- Two of these per switch, 60,000 a year. One at each end of a pole-top insulator holds the live fittings out toward the blade.
- Datum: the insulator's axis and the seat face for the fittings. "Inward" means toward the insulator's middle.
- On the axis is a cavity of 28 mm bore, its floor 78 mm inward of the seat. Poured cement fills it to 24.5 mm inward. The arm leaves through a notch, its floor 24 mm inward. The notch is 29 mm wide at the top end, where the porcelain ends about 35 mm from the axis, and 35 mm wide at the lower end, where it ends about 40 mm from it.
- Fittings bolt to the seat with one M10, 51 mm from the axis. Two pegs, 5 mm across and 2.5 mm high, stand 7.5 mm further out and 9.5 mm to each side.
- Room at the seat: 32.6 mm wide, ending 66.5 mm from the axis.
- Worst load, from a dropped blade on the lower fittings: about 2 kN inward, 40 mm from the axis, and as much outward at the pivots, 103 mm from it. No lasting bend is allowed.
- Salt, ice, 30 years.

The dropped blade sets the steel. Its blow is estimated to put 580 MPa into the neck, still to be tested. S355 would bend, so the insert is C45, quenched and tempered to a yield of about 640 MPa, then galvanised.

- **Form:** a 16 mm rod bent through a right angle. The buried leg and the outer flat are both widest in the same direction, so both leave the forging dies.
- **Buried leg:** flattened to 23 × 11 mm against turning, with two dents 1.5 mm deep on each face against pulling out. It leaves 2.5 mm of cement at each side of the 28 mm bore.
- **Seat:** a flat 31 mm wide and 8 mm thick, which fits the 32.6 mm space. The 11 mm bolt hole leaves 10 mm on each side.
- **Peg holes:** 5.5 mm across and 3.5 mm deep, so that the pegs don't bottom. With the bolt, they stop the fittings slewing.

The part in build123d (millimetres):

```python
"""End insert. The origin is on the insulator's axis, 8 mm inward of the seat face; +z points outward and +x toward the blade."""

from math import cos, radians, sin
from build123d import *

def step(point, length, angle):
    """The point that lies length further on, at angle above +x."""
    return point[0] + length * cos(radians(angle)), point[1] + length * sin(radians(angle))


BOLT_X = 51
BOLT_HOLE = 11
PEG_HOLE = 5.5
PEG_DEPTH = 3.5
PEG_POINT = 1.65
PEGS = [(7.5, -9.5), (7.5, 9.5)]  # from the bolt hole; holes for the pegs that keep the fittings from slewing
ROD_D, ROD_BEND, ROD_FLAT_L, ROD_REACH = 16, 18, 28, 66
ROD_FLAT_T, ROD_FLAT_W, ROD_TAPER = 8, 31, 19
ROD_DEPTH = 62
ROD_SPADE = (23, 11)
SPADE_TAPER = 16
DENT_R, DENT_DEPTH, DENT_PITCH = 8, 1.5, 12


def oval(plane, width, thickness):
    """A round or flattened section in four edges, so that one lofts to the other without a twist."""
    r = thickness / 2
    x, y = (width / 2 - r, r) if width > thickness else step((0, 0), r, 30)
    with BuildSketch(plane) as section:
        with BuildLine():
            for s in (1, -1):
                ThreePointArc((s * x, -s * y), (s * width / 2, 0), (s * x, s * y))
                if width > thickness:
                    Line((s * x, s * y), (-s * x, s * y))
                else:
                    ThreePointArc((s * x, s * y), (0, s * r), (-s * x, s * y))
        make_face()
    return section.sketch.face()


def rounds(x, d):
    """Two round sections, from which a loft leaves the rod without a crease."""
    return [oval(Plane.YZ.offset(x + lead), d, d) for lead in (0, 1)]


def spade(d, section, length):
    """The buried end of an insert, along +x: flattened against turning in its cement, corrugated against pulling out."""
    width, thickness = section
    flat = oval(Plane.YZ.offset(SPADE_TAPER), width, thickness)
    with BuildPart() as part:
        loft([*rounds(0, d), flat])
        extrude(flat, length - SPADE_TAPER, dir=(1, 0, 0))
        fillet(part.faces().sort_by(Axis.X)[-1].edges(), thickness / 2 - 0.5)
        with BuildSketch(Plane.XZ), Locations((SPADE_TAPER + DENT_PITCH, 0)):
            with GridLocations(DENT_PITCH, thickness + 2 * (DENT_R - DENT_DEPTH), 2, 2):
                Circle(DENT_R)
        extrude(amount=width, both=True, mode=Mode.SUBTRACT)
    return part.part


drilled = True

flat_from = ROD_REACH - ROD_FLAT_L
flat = oval(Plane.YZ.shift_origin((0, 0, (ROD_D - ROD_FLAT_T) / 2)).offset(flat_from), ROD_FLAT_W, ROD_FLAT_T)
down = Pos(0, 0, -ROD_BEND) * Rot(0, 90, 0)
with BuildPart() as part:
    with BuildLine(Plane.XZ):
        bend = RadiusArc((0, -ROD_BEND), (ROD_BEND, 0), ROD_BEND)
        Line(bend @ 1, (flat_from - ROD_TAPER, 0))
    sweep(down * oval(Plane.YZ, ROD_D, ROD_D))
    add(down * spade(ROD_D, ROD_SPADE, ROD_DEPTH - ROD_BEND))
    loft([*rounds(flat_from - ROD_TAPER, ROD_D), flat])
    extrude(flat, ROD_FLAT_L, dir=(1, 0, 0))
    fillet(part.faces().sort_by(Axis.X)[-1].edges(), ROD_FLAT_T / 2 - 0.5)
    if drilled:
        with Locations((BOLT_X, 0, ROD_D / 2)):
            Hole(BOLT_HOLE / 2)
            with Locations(*PEGS):
                Hole(PEG_HOLE / 2, PEG_DEPTH)
                with Locations((0, 0, -PEG_DEPTH)):
                    Cone(0, PEG_HOLE / 2, PEG_POINT, align=(Align.CENTER, Align.CENTER, Align.MAX), mode=Mode.SUBTRACT)

result = part.part
```
